Each of a motor's three phases, 4,500 pieces a year, passes from the winding to a circuit board through one rigid plug that carries 79 A continuously and 113 A in bursts. It stands on a plastic peg with a 5.42 mm bore, 3.8 mm deep before it flares; from the peg's top, a rubber seal for a 5.5 mm pin begins at 1 mm inside an 8.5 mm hole in aluminium, and a sprung 5.5 mm socket is open from 13 to 22 mm. The winding's tail, 13 strands of 0.5 mm, must connect without a separate splice, and the peg must take the mating force.

A round pin at 4,500 a year is bar work: brass, turned, drilled from both ends, and gold plated so the sprung contact stays good.

A 3 mm bore runs right through. The winding's own strands pass up to the tip and are soldered there, so there is no splice. The pin's wall is π/4 × (5.5² - 3²) = 16.7 mm², or 4.7 A/mm² at 79 A even without the copper inside.

The pin reaches 21 mm above the peg. It enters the socket by 8 mm and stops 1 mm short of its bottom. A 0.8 mm chamfer leads it in.

A collar, 6.5 mm across and 1 mm thick, rests on the peg and takes the mating force, with 1 mm left to the aluminium hole. Below it the 5 mm knurled foot has 0.2 mm of play all round. Epoxy fills that, so the plug can be lined up with its socket while it cures.

CAD program (FreeCAD, mm):

```python
"""Phase plug. The collar's seat lies on z = 0; the foot below it is knurled."""

import math
import FreeCAD as App
import Part
from FreeCAD import Vector

EDGE = 0.3  # broken edges
STATOR_AT = 51
SHEET, SHEETS = 0.35, 260  # thickness and count of the stator's sheets
STACK = SHEET * SHEETS
STATOR_END = STATOR_AT + STACK
BULKHEAD_AT, BULKHEAD_T = 164, 9
TERMINAL_FLOOR = 1.5
TERMINAL_H = BULKHEAD_AT - STATOR_END - 0.3
PEG_H = 3.3
PEG_MOUTH = 1
PEG_TOP_AT = STATOR_END + TERMINAL_H + PEG_H
SPREADER_AT = BULKHEAD_AT + BULKHEAD_T
SPREADER_T = 5
PEDESTAL_H = 1.9
PAD_SQUEEZED = 0.4
FET_H = 0.7
POST_H = PEDESTAL_H + PAD_SQUEEZED + FET_H
POWER_AT = SPREADER_AT + SPREADER_T + POST_H
SOCKET_BELOW = 1
BULLET_D, BULLET_PIN, BULLET_BORE = 5.5, 8, 3  # the winding's tail runs through the plug, and solder fills the bore
BULLET_FOOT, BULLET_COLLAR_D, BULLET_COLLAR_T = PEG_H + TERMINAL_FLOOR - PEG_MOUTH, 6.5, 1  # the collar stands on its peg and takes the mating force
BULLET_FOOT_D = 5  # its knurl clears the peg's bore, and keys the epoxy
BULLET_L = POWER_AT - SOCKET_BELOW + BULLET_PIN - PEG_TOP_AT  # from the collar's seat to the tip


def outline(*corners):
    """(diameter, z) points through the corners; a third number chamfers that corner."""
    points = []
    for k, (d, z, *chamfer_size) in enumerate(corners):
        if not chamfer_size:
            points.append((d, z))
            continue
        for other in (corners[k - 1], corners[(k + 1) % len(corners)]):
            share = chamfer_size[0] / math.hypot((other[0] - d) / 2, other[1] - z)
            points.append((d + (other[0] - d) * share, z + (other[1] - z) * share))
    return points


def section(*corners):
    """Half section through (diameter, z) corners, to revolve about z."""
    points = [Vector(d / 2, 0, z) for d, z in outline(*corners)]
    return Part.Face(Part.makePolygon(points + points[:1]))


PLUG_FOOT = [(BULLET_FOOT_D, -BULLET_FOOT, EDGE), (BULLET_FOOT_D, 0), (BULLET_COLLAR_D, 0)]
PLUG_PIN = [(BULLET_COLLAR_D, BULLET_COLLAR_T), (BULLET_D, BULLET_COLLAR_T), (BULLET_D, BULLET_L, 0.8)]

half = section(*PLUG_FOOT, *PLUG_PIN, (BULLET_BORE, BULLET_L), (BULLET_BORE, -BULLET_FOOT))
plug = Part.makeSolid(half.revolve(Vector(0, 0, 0), Vector(0, 0, 1), 360))

result = plug
Part.show(result)
```
